Design the hovercraft hull that a 78 g toy aircraft is pushed into and pulled out of by hand. Datum: x right, y to the bow, z up from the sole.

- Front rotor rings: axes at (±35, 35), outer radius 27.55, underside at z 31.8, flaring to radius 29.7 at z 39. They blow down, up to 31 g of thrust each, and must lift the craft on air.
- Rear rings: radius 29.7 about x ±35, z 38. They stand upright at y -37.5, blow aft, and can swing flat about y -41.5.
- Body underside z 23; wing tips at x ±38 from y -11 to 2, nose to y 41.5, tail boom 13.8 wide to y -61.5. A spoke and two ribs join it to each front ring, between 8° and 92° aft of straight inboard, down to z 29.8.
- Battery down to z 17.7, between y -19 and 17, x ±18.
- Two stern fins, leaning 13° outward from (±78, -12, 14). Each has a foot 24 x 17 that tapers 8.5 inboard, from 7 to 31 aft of that point.

Centre of mass near y 0. It runs on floors and fresh water, and must float. At most 210 x 195 in plan. 50,000 a year.

The hull has to float even when damaged, and hold the aircraft without catches, so I mould it from bead foam in a steam chest, with 2° of draft. Two wells take the front rings. A ledge at z 31.8 carries each ring, and the foam above it has a radius of 27.15, which squeezes the ring by 0.4 a side.

The wells feed a cushion 2 deep, and 3.5 deep around them. It runs from y -60 to 61.5, so its centre lies close under the weight. Its area is 162 cm²; even 113 g in all needs only 1.11 N / 0.0162 m² = 68 Pa.

Behind, two troughs clear the upright rings by 2.3 at the bottom. They are open aft for the jet, and bowl-shaped in front so that the ducts can swing flat. Cells from below core the foam to walls of about 3.5 and trap air afloat. A bulkhead parts the bow's cell from the cushion, and the sole rises ahead of it.

The model, in build123d:

```python
"""Hull."""

import math
from functools import cache
from build123d import *

TRACK = 35  # centre plane to each rotor
FRONT_Y, FRONT_Z = 35, 39  # centre of a front duct's mouth
TILT_Y = -41.5
FRONT_SPOKE = 39  # degrees from abeam: the thick spoke of a front duct
DRAFT = 0.7
HULL_PLAN = [(18, -71), (73.5, -57.5), (77, -15), (74, 28), (70.5, 56), (63.5, 74), (20, 112.5)]
HULL_GUNWALE = [(17.8, -70.2), (72.7, -56.9), (76.2, -15), (73.2, 28), (69.7, 55.7), (62.8, 73.5), (19.7, 111.7)]
HULL_DECK = [(15, -13), (60, -8), (64, 5), (63.5, 28), (61, 51), (54, 65), (14, 91)]
GUNWALE_Z, DECK_Z = 13.5, 28
HULL_CORNER, HULL_EDGE = 6, 2.5
BONNET_PLAN = [(34, 37), (37, 62), (18.5, 120.5)]
BONNET_LINE = [(30, 45), (48, 44.6), (62, 42.4), (76, 38.8), (90, 33), (104, 25), (122, 12.5)]
BONNET_LEAN = 11
COLLAR_R, COLLAR_Z, COLLAR_LEAN = 34.6, 35.5, 3
COLLAR_GROOVES, COLLAR_GROOVE = (5, 11, 17), (1.2, 0.9)  # degrees forward of abeam; width, depth
SHOULDER_FOOT = [(37.5, -12.6), (63, -47), (72.5, -42.5), (84.5, -8), (62, 16), (37.5, 7.6)]
SHOULDER_TOP = [(40.8, -8.8), (64, -26.5), (69.5, -25), (60.5, 3), (54, 10), (40.8, 4.2)]
SHOULDER_HOLLOW = (29, 33)  # radius of those sides at the foot and at the top
SHOULDER_Z, SHOULDER_FALL = (9, 51), 10.5  # the top falls outward from this height at the centre plane
SKID_PLAN, SKID_Z, SKID_LEAN = [(62, 12), (86.5, -8), (86, -31.5), (66, -42)], 13, 8
TROUGH = [(0, 6), (12, 6.9), (21.5, 10.6), (27, 16), (31, 26), (32.6, 38), (33.2, 50)]  # radius, height
TROUGH_GROOVES, TROUGH_GROOVE_PITCH, TROUGH_GROOVE = 5, 5, (1.3, 0.8)  # width, depth
WELL_R, WELL_GRIP = 26.2, 0.4  # each side of the collar is squeezed this much by its duct
CRADLE_PLAN = [(32, -36), (38.4, -14), (38.4, 4.5), (26, 11), (14, 22), (5.6, 42.2)]
POCKET_PLAN, POCKET_Z = [(21, -24), (23, -18), (20, 7), (16, 9), (9, 17.8), (6.8, 22)], 17
CUSHION_PLAN, CUSHION_Z = [(16, -60), (68.5, -50.5), (71.5, -14), (69, 28), (64, 61.5)], 2
PLENUM_PLAN, PLENUM_Z = [(14, -21), (66, -21), (66, 0), (63.5, 54), (54, 60.5)], 3.5
BOW_RISE = [(70, 0), (122, 6)]  # ahead of the cushion the sole rises, so that no air is held there
FOAM_WALL, FOAM_DRAFT = 3.5, 2
BOW_CELL = [(66, 65.2), (66, 110)]
KEEL_CELL = [(10, -59), (12, -34), (24, -19), (24, 8), (9, 24), (9, 56)]
NOSE_CELL = [(9, 26), (9, 56)]  # the keel's cell is higher ahead of the battery
SIDE_CELL = [(28, -17), (50, -19), (58, -48.5), (67, -48.5), (70.5, -14), (68.5, 22), (58, 22), (28, 8)]
SHOULDER_CELL = [(44, -5), (60.5, -15), (58.5, 0.5), (53, 5), (44, 2)]
TROUGH_BACK = [(21, -1), (21.4, 3.8), (25, 6), (31.6, 13), (36, 25), (37.8, 40)]  # radius, height
FIN_AT, FIN_LEAN = (78, -12, 14), 13
FOOT_ROOT, FOOT_END, FOOT_L = (7, 0.6, 31, 18), (11, 1, 27, 12), 8.5  # the foot that is glued into the hull
FIN_POCKET = [(69.8, -22.8), (75.2, -19.5), (76, -11.5), (92, -11.5), (92, -52), (75.2, -52), (75.2, -42.5), (69.8, -39.2)]
DUCT_BORE = 26.45
DUCT_WALL = 1.1
DUCT_DEPTH = 7.2
DUCT_FLARE_R = 29.7
BELLY_Z = 23
DUCT_TIES = [(8, 1.2), (FRONT_SPOKE, 4.5), (92, 1.4)]  # degrees from abeam, width: they join a front duct to the body


def mirrored(half):
    """A symmetric outline from its right half."""
    return [*half, *[(-x, y) for x, y in reversed(half)]]


def box(x0, y0, x1, y1):
    return [(x0, y0), (x1, y0), (x1, y1), (x0, y1)]


def rise(length, degrees):
    return length * math.tan(math.radians(degrees))


def polar(centre, radius, degrees):
    return (centre[0] + radius * math.cos(math.radians(degrees)), centre[1] + radius * math.sin(math.radians(degrees)))


def both_sides(part):
    return [part, part.mirror(Plane.YZ)]


def outline(points, corner=0.0, plane=Plane.XY, inset=0.0):
    """A polygon on a plane, drawn in by inset, with round corners."""
    turn = sum(a[0] * b[1] - a[1] * b[0] for a, b in zip(points, [*points[1:], points[0]]))
    with BuildSketch(plane) as sketch:
        Polygon(*(points if turn > 0 else points[::-1]), align=None)
        if inset:
            offset(amount=-inset, kind=Kind.INTERSECTION)
        if corner:
            fillet(sketch.vertices(), corner)
    return sketch.sketch


def slab(plane, points, half=100, corner=0.0, inset=0.0):
    """A polygon extruded to both sides of its plane."""
    with BuildPart() as part:
        extrude(outline(points, corner, plane, inset), half, both=True)
    return part.part


def drafted(plan, z0, z1, angle):
    """A plan extruded from z0 to z1, up or down; it narrows on the way by the draft angle."""
    way = (0, 0, math.copysign(1, z1 - z0))
    with BuildPart() as part:
        extrude(plan.moved(Location((0, 0, z0))), abs(z1 - z0), dir=way)
        if angle:
            draft([f for f in part.faces() if abs(f.normal_at().Z) < 0.5], Plane(origin=(0, 0, z0), z_dir=way), angle)
    return part.part


def block(points, z0, z1, angle=0.0, corner=0.0):
    return drafted(outline(points, corner), z0, z1, angle)


def turned(points, at=(0, 0, 0)):
    """A profile of (radius, height) revolved about the upright through a point."""
    with BuildPart() as part:
        revolve(outline(points, plane=Plane.XZ), Axis.Z)
    return part.part.moved(Location(at))


def post(at, d, z0, z1, angle=DRAFT):
    """A boss, pin or hole of diameter d at z0, which narrows toward z1."""
    return turned([(0, z0), (d / 2, z0), (d / 2 - rise(abs(z1 - z0), angle), z1), (0, z1)], (at[0], at[1], 0))


FIN_PLANE = Plane(FIN_AT, x_dir=(0, -1, 0), z_dir=(-math.cos(math.radians(FIN_LEAN)), 0, math.sin(math.radians(FIN_LEAN))))


def trough(deeper=0.0):
    """The hollow round a rear duct: a bowl in front, so that the duct can swing flat, and a channel aft."""
    with BuildSketch(Plane.XZ) as section:
        with BuildLine():
            curve = Spline(*[(r, z - deeper) for r, z in TROUGH], tangents=[(1, 0), (0.04, 1)])
            Polyline(curve @ 1, (0, (curve @ 1).Y), curve @ 0)
        make_face()
    with BuildPart() as hollow:
        revolve(section.sketch, Axis.Z, 180)
        extrude(section.sketch, 40, dir=(0, -1, 0))
        extrude(section.sketch.mirror(Plane.YZ), 40, dir=(0, -1, 0))
    return hollow.part.moved(Location((TRACK, TILT_Y, 0)))


def trough_grooves():
    width, depth = TROUGH_GROOVE
    with BuildPart() as grooves:
        with BuildSketch():
            with Locations((TRACK + 2, TILT_Y)):
                with GridLocations(TROUGH_GROOVE_PITCH, 1, TROUGH_GROOVES, 1):
                    Rectangle(width, 78)
        extrude(amount=BELLY_Z - 3)
        add(trough(depth), mode=Mode.INTERSECT)
    return grooves.part


def front_clearance():
    """Room for a front duct's flared mouth, above its collar."""
    return post((TRACK, FRONT_Y), 2 * DUCT_FLARE_R + 2, 50, COLLAR_Z - 1, FOAM_DRAFT)


def between(first, second, share):
    return [(a + (c - a) * share, b + (d - b) * share) for (a, b), (c, d) in zip(first, second)]


def raft():
    """The hull's main body: low sides, and a deck that rises from them and from the stern."""
    def level(plan, z, inset=0.0):
        return outline(mirrored(plan), HULL_CORNER - inset, Plane.XY.offset(z), inset)

    foot, side, slope = level(HULL_PLAN, HULL_EDGE), level(HULL_GUNWALE, GUNWALE_Z - 2), level(between(HULL_GUNWALE, HULL_DECK, 0.1), GUNWALE_Z + (DECK_Z - GUNWALE_Z) * 0.1)
    with BuildPart() as part:
        loft([level(HULL_PLAN, 0, HULL_EDGE), level(HULL_PLAN, 0.3 * HULL_EDGE, 0.3 * HULL_EDGE), foot])
        loft([foot, side], ruled=True)
        loft([side, level(between(HULL_GUNWALE, HULL_DECK, 0.03), GUNWALE_Z), slope])
        loft([slope, level(HULL_DECK, DECK_Z)], ruled=True)
    return part.part


def bonnet():
    with BuildPart() as part:
        with BuildSketch(Plane.YZ):
            with BuildLine():
                line = Spline(*BONNET_LINE)
                Polyline(line @ 1, ((line @ 1).X, -1), ((line @ 0).X, -1), line @ 0)
            make_face()
        extrude(amount=50, both=True)
        add(block(mirrored(BONNET_PLAN), 0.4, 50, BONNET_LEAN), mode=Mode.INTERSECT)
        fillet(part.edges(), HULL_EDGE - 0.2)
    return part.part


def shoulder_section(plane, corners, hollow, inset=0.0):
    corners = [(x / plane.x_dir.X, y) for x, y in corners]
    with BuildSketch(plane) as section:
        with BuildLine():
            RadiusArc(*corners[:2], hollow)
            Polyline(*corners[1:5])
            RadiusArc(*corners[4:], hollow)
            Line(corners[5], corners[0])
        make_face()
        if inset:
            offset(amount=-inset, kind=Kind.INTERSECTION)
        fillet(section.vertices(), 2.2 - 0.7 * inset)
    return section.sketch


def shoulder():
    """The pointed hump between a front collar and a trough."""
    top = Plane.XY.offset(SHOULDER_Z[1]).rotated((0, SHOULDER_FALL, 0))
    brow = [shoulder_section(Plane(origin=(0, 0, SHOULDER_Z[1] - drop), x_dir=top.x_dir, z_dir=top.z_dir), SHOULDER_TOP, SHOULDER_HOLLOW[1], inset)
            for drop, inset in ((1.8, 0), (0.55, 0.7), (0, 1.9))]
    with BuildPart() as part:
        loft([shoulder_section(Plane.XY.offset(SHOULDER_Z[0]), SHOULDER_FOOT, SHOULDER_HOLLOW[0]), brow[0]], ruled=True)
        loft(brow)
    return part.part


def skid():
    with BuildPart() as part:
        add(block(SKID_PLAN, 0.6, SKID_Z, SKID_LEAN, 5))
        fillet(part.edges().filter_by(Plane.XY), HULL_EDGE - 0.1)
    return part.part


def collar():
    width, depth = COLLAR_GROOVE
    foot, lean = GUNWALE_Z, rise(COLLAR_Z - GUNWALE_Z, COLLAR_LEAN)
    with BuildPart() as part:
        add(post((0, 0), 2 * COLLAR_R, foot, COLLAR_Z, COLLAR_LEAN))
        fillet(part.edges().group_by(Axis.Z)[-1], HULL_EDGE)
        groove = [(COLLAR_R + 1, DECK_Z - 2), (COLLAR_R - lean / 2 - depth, DECK_Z - 2), (COLLAR_R - lean - depth, COLLAR_Z - 2),
                  (COLLAR_R - lean - 3, COLLAR_Z + 0.2), (COLLAR_R + 1, COLLAR_Z + 0.2)]
        add([slab(Plane.XZ, groove, width / 2).rotate(Axis.Z, angle) for angle in COLLAR_GROOVES], mode=Mode.SUBTRACT)
    return part.part.moved(Location((TRACK, FRONT_Y, 0)))


def well():
    """The lift well: a ledge carries the duct, and the foam above it grips the ring."""
    grip, ledge = DUCT_BORE + DUCT_WALL - WELL_GRIP, FRONT_Z - DUCT_DEPTH
    lead_in = [(grip + 0.15, COLLAR_Z - 1.2), (grip + 1.6, COLLAR_Z + 0.5), (0, COLLAR_Z + 0.5)]
    return turned([(0, -1), (WELL_R - rise(ledge, FOAM_DRAFT), -1), (WELL_R, ledge), (grip, ledge), *lead_in], (TRACK, FRONT_Y, 0))


def duct_relief():
    """The collar is open where the duct's spoke and ribs run to the body."""
    centre = (TRACK, FRONT_Y)
    return block([centre, *[polar(centre, r, 180 + a) for r, a in ((31, -13), (38, FRONT_SPOKE), (32, DUCT_TIES[2][0] + 4))]], BELLY_Z, 50, -FOAM_DRAFT)


def cells():
    """The hull's hollows from below; their roofs follow the deck, the bonnet and the cradle."""
    def level(plan, z, inset):
        return outline(mirrored(plan), 3, Plane.XY.offset(z), inset)

    well_back = post((TRACK, FRONT_Y), 2 * (WELL_R + FOAM_WALL - 0.8), -1, 45, -6)
    mouth_back = post((TRACK, FRONT_Y), 2 * (DUCT_FLARE_R + 1 + FOAM_WALL), COLLAR_Z - 1 - FOAM_WALL, 45, -FOAM_DRAFT)
    trough_back = turned([(0, -1), *TROUGH_BACK, (0, TROUGH_BACK[-1][1])], (TRACK, TILT_Y, 0)).fuse(
        slab(Plane.XZ.offset(20 - TILT_Y), mirrored(TROUGH_BACK), 20).moved(Location((TRACK, 0, 0))))
    fore = BOW_CELL[0][1]
    with BuildPart() as part:
        loft([level(HULL_GUNWALE, 0, FOAM_WALL - 0.4), level(HULL_GUNWALE, GUNWALE_Z - 2, FOAM_WALL), level(HULL_DECK, DECK_Z - FOAM_WALL, 1.5)], ruled=True)
        add(block(mirrored(BOW_CELL), 0, DECK_Z, FOAM_DRAFT).fuse(*both_sides(block(SIDE_CELL, 0, DECK_Z, FOAM_DRAFT, 3))), mode=Mode.INTERSECT)
        add(block(mirrored([(CRADLE_PLAN[1][0] + FOAM_WALL, y) for y in (-40, 30)]), BELLY_Z - FOAM_WALL, 50, -FOAM_DRAFT), mode=Mode.SUBTRACT)
        add(both_sides(block(SHOULDER_CELL, PLENUM_Z + 1, COLLAR_Z + 0.5, FOAM_DRAFT, 2)))
        add(block(mirrored(KEEL_CELL), 0, POCKET_Z - FOAM_WALL, FOAM_DRAFT, 3))
        add(block(mirrored(NOSE_CELL), PLENUM_Z, BELLY_Z - FOAM_WALL, FOAM_DRAFT))
        roof = [(y, z - FOAM_WALL * 1.15) for y, z in BONNET_LINE]
        under_bonnet = slab(Plane.YZ, [(roof[1][0] + 4, 0), (roof[-1][0], 0), *roof[:1:-1], (roof[1][0] + 5.5, roof[1][1] - 0.5)])
        add(drafted(outline(mirrored(BONNET_PLAN), inset=FOAM_WALL), 0, 42, BONNET_LEAN) & under_bonnet)
        add(block(box(-80, fore - FOAM_WALL - 0.2, 80, fore + 0.2), 0, 45, -FOAM_DRAFT), mode=Mode.SUBTRACT)  # bulkhead
        add([*both_sides(well_back), *both_sides(mouth_back), *both_sides(trough_back)], mode=Mode.SUBTRACT)
    return part.part


def bow_rise():
    (y0, z0), (y1, z1) = BOW_RISE
    return slab(Plane.YZ, [(y0 - (y1 - y0) / z1, z0 - 1), (y1, z0 - 1), (y1, z1)])


def fin_pocket():
    with BuildPart() as pocket:
        add(block(FIN_POCKET, SKID_Z - 3, 45, -FOAM_DRAFT))
        add(slab(Plane.YZ, [(FOOT_ROOT[1], -30), (FOOT_ROOT[1], 0), (FOOT_END[1], FOOT_L), (60, FOOT_L + 9), (60, -30)]).moved(FIN_PLANE.location), mode=Mode.INTERSECT)
    return pocket.part


@cache
def make_hull():
    with BuildPart() as hull:
        add(raft())
        add(bonnet())
        add(both_sides(skid()))
        add(both_sides(front_clearance()), mode=Mode.SUBTRACT)
        add(both_sides(collar()))
        add(both_sides(trough()), mode=Mode.SUBTRACT)
        add(both_sides(shoulder()))
        add(block(mirrored(CRADLE_PLAN), BELLY_Z, 50, -FOAM_DRAFT), mode=Mode.SUBTRACT)
        add(both_sides(duct_relief()), mode=Mode.SUBTRACT)
        add(both_sides(well()), mode=Mode.SUBTRACT)
        add(block(mirrored(POCKET_PLAN), POCKET_Z, BELLY_Z + 8, -FOAM_DRAFT), mode=Mode.SUBTRACT)
        add(block(mirrored(CUSHION_PLAN), 0, CUSHION_Z, FOAM_DRAFT, 3), mode=Mode.SUBTRACT)
        add(block(mirrored(PLENUM_PLAN), 0, PLENUM_Z, FOAM_DRAFT, 3), mode=Mode.SUBTRACT)
        add(cells(), mode=Mode.SUBTRACT)
        add(bow_rise(), mode=Mode.SUBTRACT)
        add(both_sides(trough_grooves()), mode=Mode.SUBTRACT)
        add(both_sides(fin_pocket()), mode=Mode.SUBTRACT)
    return hull.part


result = make_hull()
```
